Tail fairing for a wing-tip propeller motor. Origin where the motor's axis crosses the wing spar; z forward, x outboard.
Requirements:
- Motor: 128 mm across, its rear face at z 26.
- Its mount has four arms reaching radius 61.5, from z 18 to 26. Two of them, at 135° and 225° from x, have radial M3 threads at z 21.5. Its boss reaches back to z -17.
- Spar: 29 mm tube along x, arriving from inboard.
- Motor's lead: 10.5 mm, leaves the wing's tip at z -35 and runs past the boss to the motor's rear face.
- Wing tip at x -70: a symmetric section 100 long and 40 thick, from z 25 back to z -75, thickest at z -14.5. Cover its last 15 mm.
- It must come off to the rear with wing, spar and motor in place.
- Airflow, rain, motor vibration.
- 100 a year; the same piece, turned over, serves the other wing.

Removal to the rear settles the shape. The body is a round shell that starts at the motor's full 128 mm, 0.5 mm behind its face, and closes in a round end at z -92. A cuff on the inboard side reaches x -85, so it covers 15 mm of wing, but only from z -4 back. Ahead of the wing's thickest line the cuff is open, 41 mm wide, so wing and spar pass through as the cowl slides forward. The cowl alone leaves the wing's nose bare from z 25 to z -4, 29 of its 100 mm, beside a gap of 6 mm or more that lets in air and rain. A closed nose on the cowl could not come off to the rear, so a second piece, the nose cap, covers it and stays on the wing. The program builds the two apart: the cowl as result, the cap as nose_cap.

The cap is 1.6 mm thick. It is pushed onto the wing from the front and bonded to the sanded surface with epoxy, for which it leaves 0.1 mm. It runs from x -85 outward, reaches back to z -3.5 and ends at radius 65. That is 1 mm clear of the motor and of the shell's front edge, which slides past inside it. The shell's opening is 41 mm wide right up to its front edge, where the wing's nose is narrow, so a plain cap would leave the opening's corners bare. A brim round the cap's end covers them: 1.6 mm thick, 46 mm wide, from z -3.5 to 26 and curved to the same radius. It laps the opening by 2.5 mm on each side. The gap under it is 1 mm at the front and, as the shell narrows, about 2.5 mm at the back. The cowl's cuff starts 0.5 mm behind the cap.

The cowl's mix of round shell and wing-shaped cuff would need a split mould, so it is printed in PA12 powder, and the cap with it. The shell is 0.9 mm thick, and about 1.2 mm where it rounds in to the tail. The cuff is 1.6 mm, as it is an open edge, and clears the wing by 0.4 mm. Ahead of the thickest line the straight opening thins its two lips, to 0.8 mm at their front edge.

Two pads of 8 mm inside the shell fill the gap to the mount's arms, so the M3 screws do not dent the thin wall. Their holes are 3.4 mm. The section is symmetric above and below, which lets the same cowl and cap serve both wings.

CAD program (build123d, mm):

```python
"""Cowl and nose cap. The cowl slides on from behind; its cuff takes the wing's tip. The cap is bonded onto the wing's nose."""

import math
from build123d import *

FAIRING_WALL = 0.9
SPAR_Y = -47
NACELLE_X = 733
WING_NOSE = -72
WING_ARCS = [(12, 45), (34, 30), (80, 15), (2.5, 56.4)]  # radius and angle, from the leading edge to the thickest place, and at the trailing edge
MOUNT_REACH = 61.5
MOTOR_D = 128
COWL_ROWS = [(64, 25.5), (63, 0), (56, -35), (42, -66), (22, -86), (0, -92)]
CUFF_START, COWL_SCREW = 648, 21.5
CAP_WALL, CAP_BACK, CAP_R, BOND = 1.6, -3.5, 65, 0.1
BRIM_WIDE, BRIM_FRONT = 46, 26
SUB = Mode.SUBTRACT


def sin(a):
    return math.sin(math.radians(a))


def cos(a):
    return math.cos(math.radians(a))


def outline(*corners):
    """A face through corners (x, y), or (x, y, radius) where one is rounded."""
    points, path = [Vector(c[0], c[1]) for c in corners], []
    for k, corner in enumerate(corners):
        p = points[k]
        a, b = (points[k - 1] - p).normalized(), (points[(k + 1) % len(points)] - p).normalized()
        if len(corner) > 2 and corner[2]:
            half = math.acos(a.dot(b)) / 2
            run = corner[2] / math.tan(half)
            path.append((p + a * run, p + (a + b).normalized() * corner[2] * (1 / math.sin(half) - 1), p + b * run))
        else:
            path.append((p,))
    edges = []
    for here, after in zip(path, path[1:] + path[:1]):
        edges += [Edge.make_three_point_arc(*here)] if len(here) > 1 else []
        edges += [Edge.make_line(here[-1], after[0])] if (here[-1] - after[0]).length > 1e-5 else []
    return Face(Wire(edges))


def rect(w, h, r=0, x=0, y=0):
    return outline(*[(x + i * w / 2, y + j * h / 2, r) for i, j in ((-1, -1), (1, -1), (1, 1), (-1, 1))])


def disc(d, x=0, y=0):
    return Face(Wire.make_circle(d / 2, Plane((x, y, 0))))


def prism(face, low, high, plane=Plane.XY):
    return Solid.extrude(plane.offset(low) * face, plane.z_dir * (high - low))


def pad(face, low, high, plane=Plane.XY, mode=Mode.ADD):
    extrude(plane.offset(low) * face, amount=high - low, dir=plane.z_dir, mode=mode)


def cut(face, low, high, plane=Plane.XY):
    pad(face, low, high, plane, SUB)


def keep(face, low, high, plane=Plane.XY):
    pad(face, low, high, plane, Mode.INTERSECT)


def holes(places, d, low, high, plane=Plane.XY, mode=SUB):
    add([prism(disc(d, x, y), low, high, plane) for x, y in places], mode=mode)


def walk(run, lift):
    """The points of each flat (a length) and arc (radius, angle) of a run that curves to the right, this far to its left."""
    at, heading, stretches = Vector(0, lift), 0, []
    for step in run:
        if isinstance(step, tuple):
            radius = step[0] + lift
            centre = at - Vector(sin(heading), cos(heading)) * radius
            stretches.append([centre + Vector(sin(heading + step[1] * k), cos(heading + step[1] * k)) * radius for k in (0, 0.5, 1)])
            heading += step[1]
        else:
            stretches.append([at, at + Vector(cos(heading), -sin(heading)) * step])
        at = stretches[-1][-1]
    return stretches


def aerofoil(arcs, nose, grow):
    """A symmetric section of arcs with its chord along y, or what lies this far outside of it."""
    *front, (radius, angle) = arcs
    rear = (walk(front, 0)[-1][-1].X - radius * sin(angle)) / (1 - sin(angle)), 90 - angle
    return Face(Wire([Edge.make_three_point_arc(*[(side * p.X, nose - p.Y) for p in arc]) for side in (1, -1) for arc in walk([*front, rear, arcs[-1]], grow)]))


def radial(angle, z=0):
    return Plane((0, 0, z), x_dir=(0, 0, 1), z_dir=(cos(angle), sin(angle), 0))


def cowl_body(wall):
    rows = [(max(r - wall, 0), z + wall * (z < -60)) for r, z in COWL_ROWS]
    side = Edge.make_spline([Vector(r, 0, z) for r, z in rows], [Vector(0, 0, -1), Vector(-1, 0, 0)], scale=False)
    top = Vector(0, 0, rows[0][1])
    return Solid.revolve(Face(Wire([side, Edge.make_line(side @ 1, top), Edge.make_line(top, side @ 0)])), 360, Axis.Z)


section = Plane((0, 0, SPAR_Y), x_dir=(0, 1, 0), z_dir=(-1, 0, 0))
reach, thickest = NACELLE_X - CUFF_START, walk(WING_ARCS[:-1], 0)[-1][-1]
with BuildPart() as part:
    pad(aerofoil(WING_ARCS, WING_NOSE, 2), 30, reach, section)
    keep(rect(200, 200), -100, -4)  # ahead of this the nose cap covers the wing
    add(cowl_body(0))
    add(cowl_body(FAIRING_WALL), mode=SUB)
    cut(aerofoil(WING_ARCS, WING_NOSE, 0.4), 0, reach, section)
    cut(rect(2 * thickest.X + 1, 60, 0, 0, WING_NOSE - thickest.Y - 30), 0, reach, section)
    for angle in (135, 225):
        holes([(0, 0)], 8, MOUNT_REACH, MOTOR_D / 2 - 0.6, radial(angle, COWL_SCREW), Mode.ADD)
        holes([(0, 0)], 3.4, MOUNT_REACH, MOTOR_D, radial(angle, COWL_SCREW))

with BuildPart() as cap:
    holes([(0, 0)], 2 * (CAP_R + CAP_WALL), CAP_BACK - 5, BRIM_FRONT, mode=Mode.ADD)
    keep(rect(80, BRIM_WIDE, 0, -40), -100, 100)  # the brim covers the corners of the cowl's opening
    pad(aerofoil(WING_ARCS, WING_NOSE, BOND + CAP_WALL), 60, reach, section)
    keep(rect(200, 200), CAP_BACK, 40)
    cut(aerofoil(WING_ARCS, WING_NOSE, BOND), 0, reach, section)
    holes([(0, 0)], 2 * CAP_R, -100, 100)  # clears the motor, and the cowl as it slides

nose_cap = cap.part  # a piece of its own, in its place on the wing
result = part.part
```
